A 3 kg pipetting tool with a 1 kg load hangs from a robot's wrist by this plate, which also closes the top of the tool's box; held level, the tool bends the joint by up to 6 N m, and 40 plates are needed a year. From the centre of the wrist's face (four M6 threads on a 50 mm circle at 45°, a 31.5 mm recess 6 mm deep, and a 6 mm dowel at x = 25 that stands out 5.5 mm), side walls meet it at x = ±38 with M4 screws at y = -46 and 32, and covers at y = -61 and 37 with M3 screws at x = ±22, all 6 mm below the face. A slide unit begins 13 mm below the face, and a terminal block with two M3 screws hangs at x = 29, y = -28 and -38.

The plate has to centre the tool, carry it and give the box's walls their threads. It is milled from 6061 and measures 76 x 98 x 12 mm, which stays 1 mm clear of the slide.

A spigot of 31.46 mm, 4 mm high, centres it in the wrist's recess. The dowel then only has to fix the angle, so it enters a radial slot, 6.04 mm wide with 1 mm of travel. A round hole would fight the spigot.

The four M6 heads sink 8 mm deep and leave 4 mm of metal under them. Held level, the tool asks about 6 N m at the face, or some 85 N on each of two screws.

The M4 and M3 threads for walls and covers lie at mid-thickness in the edges, with 4 mm of metal on either side of an M4. Two blind M3 threads in the underside hold the terminal block.

CAD program (build123d, mm):

```python
"""Box top. Its origin is the centre of the wrist's face, and z points down into the box, so that the underside lies at z = 12."""

from dataclasses import dataclass
from math import hypot, radians, tan
from types import SimpleNamespace as Sizes
from build123d import *

PITCH = {2.5: 0.45, 3: 0.5, 4: 0.7, 5: 0.8, 6: 1, 8: 1.25, 12: 1.75}  # ISO coarse threads
CLEARANCE = {2.5: 2.9, 3: 3.4, 4: 4.5, 5: 5.5, 6: 6.6, 8: 9, 12: 13.5}  # ISO 273, medium
COUNTERBORE = {2.5: 5, 3: 6, 4: 8, 5: 10, 6: 11, 8: 15, 12: 20}
SLIP = 0.04
LEAD = 0.5  # lead-in chamfer
SLOT_TRAVEL = 1  # beside a pilot or another dowel, a dowel clocks in a radial slot
TOOL_PCD, TOOL_PILOT, TOOL_DOWEL, TOOL_SPIGOT = 50, 31.5, 6, 4  # ISO 9409-1-50-4-M6
BOX_W = 88
BOX_FRONT = 37
BOX_BACK = -61
BOX_SIDE = 6
BOX_TOP = 12
BOX_Y, BOX_DEPTH, BOX_INNER = (BOX_FRONT + BOX_BACK) / 2, BOX_FRONT - BOX_BACK, BOX_W / 2 - BOX_SIDE
SIDE_SCREWS = (-46, 32)
COVER_SCREWS = 22
TERMINAL_AT = (29, -33)
TERMINAL_SCREWS = 5
UP = (Align.CENTER, Align.CENTER, Align.MIN)
FLIP = Rot(180, 0, 0)
BOTH = (-1, 1)


def spin(angle):
    return Rot(0, 0, angle)


def facing(point, way):
    """A place whose z points along way."""
    return Location(Plane(origin=point, z_dir=way))


def ring(count, radius, z=0, start=0, flip=False):
    return [spin(start + 360 * k / count) * Pos(radius, 0, z) * (FLIP if flip else Pos()) for k in range(count)]


def chamfered(points):
    """The corners of an outline; a third number breaks that corner by so much."""
    out = []
    for before, (x, y, *size), after in zip(points[-1:] + points[:-1], points, points[1:] + points[:1]):
        for other in (before, after) if size else ():
            run = hypot(other[0] - x, other[1] - y)
            out.append((x + (other[0] - x) * size[0] / run, y + (other[1] - y) * size[0] / run))
        if not size:
            out.append((x, y))
    return out


def section(points, plane=Plane.XZ):
    with BuildSketch(plane) as sketch:
        Polygon(*chamfered(points), align=None)
    return sketch.sketch


@dataclass
class Holes:
    """Equal holes; each place lies on the face, with z pointing out of it."""
    places: list
    d: float
    depth: float
    kind: str = "drill"  # drill, tap or ream
    blind: bool = False
    bore: tuple = ()  # counterbore: diameter and depth
    sink: float = 0  # countersink: diameter at the face
    low: float = 0  # how far under the face the screw bears
    above: float = 0  # metal that stands over the face
    pitch: float = 0
    point: float = 140  # angle of the drill

    @property
    def pilot(self):
        return {"drill": self.d, "tap": round(round((self.d - self.pitch) * 20) / 20, 2), "ream": round(self.d - 0.2, 2)}[self.kind]

    @property
    def pilot_depth(self):
        return self.depth + self.blind * {"drill": 0, "tap": 2 * self.pitch, "ream": 0.5}[self.kind]

    def seats(self):
        return [at * Pos(0, 0, -self.low) for at in self.places]

    def threads(self):
        return [{"male": False, "d": self.d, "pitch": self.pitch, "from": list(at.position), "to": list((at * Pos(0, 0, -self.depth)).position)}
                for at in self.places]


def tapped(m, depth, places, blind=True, pitch=0, **more):
    return Holes(places, m, depth, "tap", blind, pitch=pitch or PITCH[m], **more)


def counterbored(m, depth, sunk, places, above=0):
    return Holes(places, CLEARANCE[m], depth, bore=(COUNTERBORE[m], sunk), low=sunk, above=above)


def drill(*sets):
    """Cuts the holes in the part that is being built."""
    for holes in sets:
        r, pilot, start = holes.d / 2, holes.pilot / 2, holes.above + 0.3
        if holes.bore:
            mouth = [(holes.bore[0] / 2, start), (holes.bore[0] / 2, -holes.bore[1]), (r, -holes.bore[1])]
        else:
            mouth = [(holes.sink / 2 + start, start), (r, r - holes.sink / 2)] if holes.sink else [(r, start)]
        if holes.blind:
            end = [(r, -holes.depth), *([(pilot, -holes.depth), (pilot, -holes.pilot_depth)] if holes.kind != "drill" else []),
                   (0, -holes.pilot_depth - pilot / tan(radians(holes.point / 2)))]
        else:
            end = [(r, -holes.depth - 0.3), (0, -holes.depth - 0.3)]
        cutter = Solid.revolve(Face(Wire.make_polygon([(x, 0, z) for x, z in [(0, start), *mouth, *end]])), 360, Axis.Z)
        add([at * cutter for at in holes.places], mode=Mode.SUBTRACT)


def pin_slot(d, depth, at):
    """For a dowel; it lies along the x of a place on the face."""
    return Sizes(width=d + SLIP, depth=depth, at=at)


def cut_slot(slot):
    with BuildSketch(Plane(slot.at)) as outline:
        SlotCenterToCenter(SLOT_TRAVEL, slot.width)
    extrude(outline.sketch, amount=-slot.depth, mode=Mode.SUBTRACT)


def turned(profile, *holes):
    with BuildPart() as piece:
        revolve(section(profile), Axis.Z)
        drill(*holes)
    return piece.part


def tool_holes(depth):
    """ISO 9409-1-50-4-M6, on a plate that lies on the tool face."""
    return counterbored(6, depth, depth - 4, ring(4, TOOL_PCD / 2, depth, 45))


def tool_slot():
    return pin_slot(TOOL_DOWEL, 6, ring(1, TOOL_PCD / 2, flip=True)[0])


def tool_spigot():
    return turned([(0, -TOOL_SPIGOT), ((TOOL_PILOT - SLIP) / 2, -TOOL_SPIGOT, LEAD), ((TOOL_PILOT - SLIP) / 2, 0), (0, 0)])


def side_screws(side, x, z):
    return [facing((side * x, y, z), (side, 0, 0)) for y in SIDE_SCREWS]


def cover_screws():
    return [Pos(0, BOX_Y, 0) * spin(a) * facing((s * COVER_SCREWS, BOX_DEPTH / 2, BOX_TOP / 2), (0, 1, 0)) for a in (0, 180) for s in BOTH]


def terminal_screws(z):
    return [Pos(TERMINAL_AT[0], TERMINAL_AT[1] + s * TERMINAL_SCREWS, z) for s in BOTH]


def box_top_holes():
    return (tool_holes(BOX_TOP), tapped(3, 7.5, terminal_screws(BOX_TOP)), tapped(4, 9, [at for s in BOTH for at in side_screws(s, BOX_INNER, BOX_TOP / 2)]),
            tapped(3, 7, cover_screws()))


with BuildPart() as piece:
    with Locations((0, BOX_Y, 0)):
        Box(2 * BOX_INNER, BOX_DEPTH, BOX_TOP, align=UP)
    add(tool_spigot())
    drill(*box_top_holes())
    cut_slot(tool_slot())

result = piece.part
```
